Heat from the middle of a furnace tube, soaking at 900 °C and briefly at 1,000 °C, must not shine down the 34 mm bore to the seals at its ends, so a removable plug lies on the bottom of the bore at each end of the heated length. Each is carried by a 4 mm rod that runs through it 9 mm below the tube's axis, with an M4 nut, 7 mm across flats, against either face. Nitrogen, argon or forming gas must pass at up to 0.8 l/min, and the tube is pumped to 0.1 mbar through the plugs; we use 120 a year.

An open bore at 900 °C could radiate 107 kW/m² × 908 mm² = 97 W toward the seals. The plug must block most of that and still let gas through.

Ceramic fibre stands the heat and conducts little. At 60 mm long and about 0.15 W/mK, its fibre conducts about 0.15 × 0.00068 × 880 / 0.06 = 1.5 W. It is sawn from round stock and drilled from both ends.

The diameter is 32 mm, so it slides in the 34 mm bore. The gap round it is only 104 mm² and narrow, so a 12 mm vent adds 113 mm² of open passage for pumping.

The plug lies 1 mm below the tube's axis, which puts the rod's 4.5 mm hole 8 mm below its own centre. The vent sits 5 mm above centre. That leaves 4.75 mm of fibre between the holes and 5 mm outside the vent.

The model, in OpenSCAD:

```openscad
// Tube plug. Keeps the heat from the tube's ends; gas passes over it and through its vent.

$fn = 96;

CLEAR_4 = 4.5;  // clearance hole
PLUG_D = 32;
PLUG_L = 60;
PLUG_VENT = 12;
PLUG_VENT_UP = 5;
PLUG_ROD_DOWN = 8;
eps = 0.01;

module hole(d) {
    translate([0, 0, -eps])
        cylinder(d = d, h = PLUG_L + 2 * eps);
}

module plug() {
    difference() {
        cylinder(d = PLUG_D, h = PLUG_L);
        translate([PLUG_VENT_UP, 0, 0])
            hole(PLUG_VENT);
        translate([-PLUG_ROD_DOWN, 0, 0])
            hole(CLEAR_4);
    }
}

plug();
```
